We need the floor, front and rear of a sealed box for a mower's drives and electronics. Measure x from the mower's middle, y rearward from the drive axle, z from the ground.

Aluminium side plates close the box at x ±239.65, and a lid frame rests on it at z 192. Two upright aluminium rails, 4.76 thick with their inner faces at x ±88, are welded to its front from z 113 to 192, and the battery's aluminium shelf to its rear from z 125.65 to 132. Two drives of 70 diameter lie on the axle at z 150. Centred at y -77 are seven boards (holes 34 × 84) at x -202, -155, -108, 62, 109, 156, 203, and one (six holes, 55 × 82 pitch) at x -23. A contactor at x 0, y 12 has holes 60 apart.

At z 165 in front come M12 sockets at x -108, -62, -24, 14; M16 at -202, -155, 62, 156, 203; M22 at 112. An M12 vent goes behind, at x 200. Stay within y -145 to 62 and above z 100. It is hosed down. 150 a year.

The box must keep water out and hold many small things in exact places. I cut it from one 3.04 mm sheet of 5052 and fold up the two walls. The alloy folds well and welds to the aluminium side plates. With one sheet, no seam runs along the floor; to close the box, only the ends and the top need welding. The rails and the battery's shelf are welded to the walls from outside.

The walls stand 198 mm apart outside, at y -140 and 58, which leaves 4 mm to the rear limit. The inside bend radius is 4 mm. The floor's underside lies at z 105, so its upper face is 7 mm below the drives.

All holes are cut while the sheet is flat, in one set-up: 36 of 4.2 mm in the floor for blind clinched standoffs, ten for the sockets and one for the vent. Blind standoffs leave no path for water. Socket and vent holes are 0.3 mm over their threads, so that the sealing washers stay centred.

The part in FreeCAD (millimetres):

```python
"""Housing trough."""

import FreeCAD as App
import Part
from FreeCAD import Vector

SIDES = (-1, 1)
T3 = 3.04
T6 = 6.35
STANDOFF_D = 4.2
SIDE_X = 246
BOX_X, BOX_Y, BOX_Z = SIDE_X - T6, (-140, 58), (105, 192)
HUB_AT = (-108, -459)
HEAD_PITCH = 181
HEADS = [(k * HEAD_PITCH, "front" if k % 2 else "rear") for k in range(-2, 3)]
BOARD_Y = -77
MOTOR_BOARD_X, MAIN_BOARD_X = (-202, -155, 62, 156, 203, -108, 109), -23
MOTOR_BOARD_HOLES = [(x, y) for x in (-17, 17) for y in (-42, 42)]
MAIN_BOARD_HOLES = [(x, y) for x in (-55, 0, 55) for y in (-41, 41)]
PORT_Z, PORT_PLAY, POWER_PORT, SIGNAL_PORTS = 165, 0.3, 112, {"sensors": HUB_AT[0], "actuator": -62, "turret": -24, "computer": 14}
PORTS = {12: list(SIGNAL_PORTS.values()), 16: MOTOR_BOARD_X[:len(HEADS)], 22: [POWER_PORT]}  # by thread
VENT_X = 200
CONTACTOR_AT = (0, 12)
CONTACTOR_HOLES = 60
BEND_R = 4  # inside the bend


def fillet_bends(shape, z, radius):
    """Round the two long edges at height z."""
    edges = [e for e in shape.Edges
             if abs(e.Length - 2 * BOX_X) < 1e-3 and abs(e.CenterOfMass.z - z) < 1e-3]
    return shape.makeFillet(radius, edges)


STANDOFFS = [*((x + u, BOARD_Y + v) for x in MOTOR_BOARD_X for u, v in MOTOR_BOARD_HOLES), *((MAIN_BOARD_X + u, BOARD_Y + v) for u, v in MAIN_BOARD_HOLES),
             *((CONTACTOR_AT[0] + s * CONTACTOR_HOLES / 2, CONTACTOR_AT[1]) for s in SIDES)]

(y0, y1), (z0, z1) = BOX_Y, BOX_Z
trough = Part.makeBox(2 * BOX_X, y1 - y0, z1 - z0, Vector(-BOX_X, y0, z0))
trough = trough.cut(Part.makeBox(2 * BOX_X, y1 - y0 - 2 * T3, z1 - z0, Vector(-BOX_X, y0 + T3, z0 + T3)))
trough = fillet_bends(trough, z0 + T3, BEND_R)
trough = fillet_bends(trough, z0, BEND_R + T3)

# every cutter runs 1 mm past both faces of the sheet
holes = [Part.makeCylinder(STANDOFF_D / 2, T3 + 2, Vector(x, y, z0 - 1)) for x, y in STANDOFFS]
for d, places in PORTS.items():
    for x in places:
        holes.append(Part.makeCylinder((d + PORT_PLAY) / 2, T3 + 2, Vector(x, y0 - 1, PORT_Z), Vector(0, 1, 0)))
holes.append(Part.makeCylinder((12 + PORT_PLAY) / 2, T3 + 2, Vector(VENT_X, y1 + 1, PORT_Z), Vector(0, -1, 0)))

result = trough.cut(holes)
Part.show(result)
```
